The back of a tool changer's cam box lies against the machine. There, this part seats the camshaft's rear bearing and sets how deeply the cam meshes with a roller turret. Depths count inward from the box's back face.
- Housing: recess 140 x 10 mm, then a 110 mm bore through 15 mm. Its centre is 0.15 mm beside the camshaft, square to the direction of mesh. 18 M5 threads on 124 mm in the recess floor.
- Bearing cup: 62 mm outside, from 8.75 to 22.75 mm deep.
- Front bearing: its cup's middle is 143 mm deep, in a like eccentric ring inside the cover, whose screws are reached only with the cover off. The middle of the cam that drives the turret is 55 mm deep.
- End cap: flange 104 x 7 mm, flush with the back face, six M5 screws on 92 mm about the camshaft. A boss on it, 80 x 4 mm, stands out of the back face. The cap presses on the cup through a shim and seals against this part.
- Loads: about 5 kN radial on the bearing (estimate), 4.7 kN outward on the cap.
- Mesh adjustable from behind in steps of about 0.05 mm, with the cover on.
- No oil leak; nothing else above the back face.
- Yearly need: 300.

A fitter must be able to shift the bearing by hundredths of a millimetre from outside, without losing the seal. A ring with its bores 0.15 mm off centre does this: one thread on, 20°, gives 0.15 x sin 20° = 0.05 mm.

That is the shift at this bearing. The front one stays put, so the mesh moves only 0.05 x 88 / 127 = 0.035 mm and the cam tilts a little. With the cover on, the 0.05 mm step is therefore missed by 0.015 mm. To meet it, the offset must grow to 0.22 mm, in this ring and in the housing: 0.22 x sin 20° x 88 / 127 = 0.052 mm. Each thread then tilts the shaft by 0.075 / 127 = 0.0006, or 2 minutes of arc. Taper roller bearings stand only a few, so for larger shifts the front ring must follow. For a full step without tilt, the front ring must be turned one thread the same way, with the cover off.

The 139.6 mm flange fills the 10 mm recess and ends flush. Its six screws are counterbored and reached from behind. The 109.97 mm spigot carries an O-ring, which seals in every position.

The cap's 104.4 mm recess and its screw circle share the bearing's offset centre. The cap therefore stays in line with the shaft when the ring is turned.

Thrust runs through cap and ring into six M5 screws, 4,700 / 6 = 0.78 kN each. The cap's threads are blind and end over 4 mm short of the inner face, so oil can't follow them.

It is turned from cast iron bar: the form is round, and the cup presses on it with only 5,000 / (62 x 14) = 6 MPa.

The part in OpenSCAD (millimetres):

```openscad
// Rear carrier.

$fn = 192;

PITCH = 0.8;  // M5
TAP_DEEP = 12;
DRILL_PAST = 2;  // the drill goes so many pitches deeper
CLEAR = 5.5;  // ISO 273 holes
SINK = [9.5, 5.2];  // counterbores for ISO 4762 heads
EDGE = 0.5;
GROOVE_W = 2.8;
GROOVE_DEEP = 1.55;
ECCENTRIC = 0.15;  // one thread on, 20 degrees, shifts this bearing 0.05 toward the turret or away

// Turned pieces are lists of steps [diameter, length], from z = 0 up.
REAR_CARRIER = [[139.6, 10], [109.97, 15]];
REAR_CARRIER_BORE = [[104.4, 7], [62, 22]];
REAR_BOLTS = 124;  // bolt circle diameters
REAR_CAP_BOLTS = 92;
eps = 0.01;

module bolt_circle(d, count, start = 0) {
    for (k = [0 : count - 1])
        rotate([0, 0, start + 360 * k / count])
            translate([d / 2, 0, 0])
                children();
}

// Half section of a stepped shaft, its outside edges chamfered.
module turned(steps) {
    r1 = steps[0][0] / 2;
    r2 = steps[1][0] / 2;
    z1 = steps[0][1];
    z2 = z1 + steps[1][1];
    polygon([
        [0, 0], [r1 - EDGE, 0], [r1, EDGE],
        [r1, z1 - EDGE], [r1 - EDGE, z1], [r2, z1],
        [r2, z2 - EDGE], [r2 - EDGE, z2], [0, z2]
    ]);
}

// Half section of a stepped bore that opens downwards and runs out at the top.
module bore(steps) {
    r1 = steps[0][0] / 2;
    r2 = steps[1][0] / 2;
    z1 = steps[0][1];
    z2 = z1 + steps[1][1];
    polygon([
        [0, -eps], [r1 + EDGE, -eps], [r1 + EDGE, 0], [r1, EDGE],
        [r1, z1], [r2 + EDGE, z1], [r2, z1 + EDGE],
        [r2, z2], [0, z2]
    ]);
}

// The O-ring groove in the middle of the spigot.
module groove(steps) {
    root = round(steps[1][0]) - 2 * GROOVE_DEEP;
    z = steps[0][1] + steps[1][1] / 2;
    translate([root / 2, z - GROOVE_W / 2])
        square([10, GROOVE_W]);
}

// Holes go up from z = 0.
module bored(d, depth) {
    translate([0, 0, -eps])
        cylinder(d = d, h = depth + eps, $fn = 96);
}

module tapped(d) {
    bored(d, TAP_DEEP);
    bored(d - PITCH, TAP_DEEP + DRILL_PAST * PITCH);
}

module sunk(depth) {
    bored(CLEAR, depth + eps);
    bored(SINK[0], SINK[1]);
}

difference() {
    rotate_extrude()
        difference() {
            turned(REAR_CARRIER);
            groove(REAR_CARRIER);
        }

    translate([-ECCENTRIC, 0, 0])
        rotate_extrude()
            bore(REAR_CARRIER_BORE);

    bolt_circle(REAR_BOLTS, 6, 30)
        sunk(REAR_CARRIER[0][1]);

    translate([-ECCENTRIC, 0, REAR_CARRIER_BORE[0][1]])
        bolt_circle(REAR_CAP_BOLTS, 6, 30)
            tapped(5);
}
```
